This part keeps live metal off a battery cell's lid and holds the electrode rolls down. Datum: centre of the lid's underside; x along, y across, depths downward.

- Rolls: 144 × 35 mm, top at 7.4 mm, mid-planes at y ±8.7. Their PP wrap, about 1 kg loaded, hangs from this part's long sides.
- Posts: x ±54.5; 21 mm flanges, face at 1.6 mm. Seal rings inside need 18 mm. Helium must reach them.
- Connectors: 32.74 mm wide, x 17 to 65 each way, from 3.1 to 4.3 mm deep. They mustn't turn; tabs are welded from below at x ±29.
- Fill hole: 3 mm, x −27, boss 7.4 mm wide, 1 deep; plug reaches 2.5 mm. The jet mustn't strike the rolls.
- Vent: 28.5 × 17.5 mm, centred; 150 mm² of gas path.
- Lid sockets: 3.2 mm, 0.6 deep, at (−22, 12) and (22, −12).
- Electrolyte; 3,000,000 a year.

So many duties in one thin space suit an injection moulding. PP stands the electrolyte and melts easily to the wrap.

A 1.3 mm plate carries two 3 mm pegs for the lid. Rails along both sides, 1 mm thick, leave the connectors about 0.18 mm a side at their depth, so they can't turn, and give the wrap a face to hang from. Short ribs back the connectors on each side of the tab welds.

Round each post, a 0.3 mm boss meets the flange. It leaves 18.5 mm for the ring, and a shallow groove lets helium in.

Five hollow feet reach 7.0 mm down and stop 0.4 mm above the rolls. Hollow feet and cups keep the walls near 1 mm, and 2° of draft frees them in a straight pull.

The vent's guard has slots of about 320 mm². The fill cup has six holes round a solid middle, which breaks the jet.

The part in build123d (millimetres):

```python
"""Lower insulator."""

from collections import namedtuple
from build123d import *

HEIGHT = 102
CORNER = 3
FLOOR = 1
LID_T = 2
PLAY = 0.15
ROOM = 0.4
POST_X = 54.5
FLANGE_T = 1.5
RING_ROOM = 18.5
BOSS_D, BOSS_H = 22, 0.3  # the flange holds the lower insulator by this boss
VENT_L, VENT_W = 28.5, 17.5
FILL_X = -27
FILM = 0.1
PAD_T = 0.5
TURNS, CORE, ROLL_L = 27, 0.4, 144
AL_FOIL, LFP_COAT, CATHODE_W = 0.015, 0.075, 85
CU_FOIL, GRAPHITE_COAT, ANODE_W = 0.01, 0.055, 88
SEPARATOR_T, SEPARATOR_W = 0.012, 91
OVERRUN = 10  # of the anode past each end of the cathode
Strip = namedtuple("Strip", "thick width foil turns short")
SEPARATOR = Strip(SEPARATOR_T, SEPARATOR_W, None, range(TURNS + 3), 0)
ANODE = Strip(CU_FOIL + 2 * GRAPHITE_COAT, ANODE_W, CU_FOIL, range(1, TURNS + 2), 0)
CATHODE = Strip(AL_FOIL + 2 * LFP_COAT, CATHODE_W, AL_FOIL, range(1, TURNS + 1), OVERRUN)
LAYERS = [SEPARATOR, ANODE, SEPARATOR, CATHODE]  # from the inside out
ROLL_T = CORE + 2 * sum(strip.thick * len(strip.turns) for strip in LAYERS)
TAB_X = 29
TAPE_T = 0.05
PACK_T = 2 * (ROLL_T + TAPE_T)
LOWER_T, WELL_WALL, WELL_R, DRAFT = 1.3, 1, 1.4, 2  # lower insulator
FOOT_X, FOOT_L, FOOT_W, MID_FOOT_W = 69, 5, 10, 16
RAIL_L, RAIL_DRAFT, RIB_L, RIB_PITCH = 130, 0.5, 7, 22
PEG_D, PEG_H, PEGS = 3, 0.5, [(-22, 12), (22, -12)]  # locate it in the lid
GAS_SLOT, GAS_SLOT_X = 4, (5.5, 11)
CUP_D, CUP_HOLE, CUP_CIRCLE, CUP_HOLES = 14, 2.5, 8, 6
GROOVE_W, GROOVE_DEPTH = 1, 0.2  # let helium reach the ring in the leak test
LINK_T = 1.2
LINK_W = PACK_T - 2 * (WELL_WALL + PLAY)
SPACER_T = 0.5
Z_CAN = PAD_T + FILM
Z_TOP = Z_CAN + HEIGHT
Z_LID = Z_TOP - LID_T
Z_FLANGE = Z_LID - LOWER_T - BOSS_H
Z_LINK = Z_FLANGE - FLANGE_T - LINK_T
Z_WRAP = Z_CAN + FLOOR + SPACER_T
Z_ROLL = Z_WRAP + FILM
RAIL_H = Z_LID - Z_LINK
FOOT_H = Z_LID - Z_ROLL - SEPARATOR_W - ROOM


def vent_plan(margin):
    with BuildSketch() as outline:
        SlotOverall(VENT_L + 2 * margin, VENT_W + 2 * margin)
    return outline.sketch


def wells(inset):
    """What hangs under the lower insulator, set in: fill cup, vent guard, and five feet that keep the rolls down."""
    with BuildPart() as cups:
        with BuildSketch():
            add(vent_plan(ROOM + WELL_WALL - inset))
            with Locations((FILL_X, 0)):
                Circle(CUP_D / 2 - inset)
        extrude(amount=RAIL_H - inset, taper=DRAFT)
        fillet(cups.edges().group_by(Axis.Z)[-1], WELL_R - inset)
        with BuildSketch():
            SlotOverall(MID_FOOT_W - 2 * inset, FOOT_L - 2 * inset, rotation=90)
            with GridLocations(2 * FOOT_X, ROLL_T, 2, 2):
                SlotOverall(FOOT_W - 2 * inset, FOOT_L - 2 * inset, rotation=90)
        extrude(amount=FOOT_H - inset, taper=DRAFT)
        fillet(cups.edges().group_by(Axis.Z)[-1], WELL_R - inset)
    return Rot(X=180) * cups.part


with BuildPart() as lower:
    with BuildSketch():
        RectangleRounded(ROLL_L, PACK_T, CORNER)
    extrude(amount=-LOWER_T)
    with BuildSketch():  # rails keep the connectors from turning, and carry the wrap
        with GridLocations(0, PACK_T - WELL_WALL, 1, 2):
            Rectangle(RAIL_L, WELL_WALL)
    extrude(amount=-RAIL_H, taper=RAIL_DRAFT)
    with BuildSketch():  # ribs back the connectors on each side of the tab welds
        with Locations((-TAB_X, 0), (TAB_X, 0)), GridLocations(RIB_PITCH, PACK_T - WELL_WALL - RIB_L, 2, 2):
            Rectangle(WELL_WALL, RIB_L)
    extrude(amount=LINK_T - RAIL_H)
    with Locations(PEGS):
        Cylinder(PEG_D / 2, PEG_H, align=(Align.CENTER, Align.CENTER, Align.MIN))
    add(wells(0))
    add(wells(WELL_WALL), mode=Mode.SUBTRACT)
    with Locations((-POST_X, 0, -LOWER_T - BOSS_H), (POST_X, 0, -LOWER_T - BOSS_H)):
        Cylinder(BOSS_D / 2, BOSS_H, align=(Align.CENTER, Align.CENTER, Align.MIN))
        Hole(RING_ROOM / 2)
        Box(GROOVE_W, BOSS_D, 2 * GROOVE_DEPTH, mode=Mode.SUBTRACT)
    with BuildSketch(Plane.XY.offset(-LOWER_T)):  # gas slots through the guard's floor and sides
        with Locations([(side * x, 0) for x in GAS_SLOT_X for side in (-1, 1)]):
            Rectangle(GAS_SLOT, LINK_W)
    extrude(amount=-RAIL_H, mode=Mode.SUBTRACT)
    with Locations((FILL_X, 0)), PolarLocations(CUP_CIRCLE / 2, CUP_HOLES):  # the cup's middle breaks the jet
        Hole(CUP_HOLE / 2)

result = lower.part
```
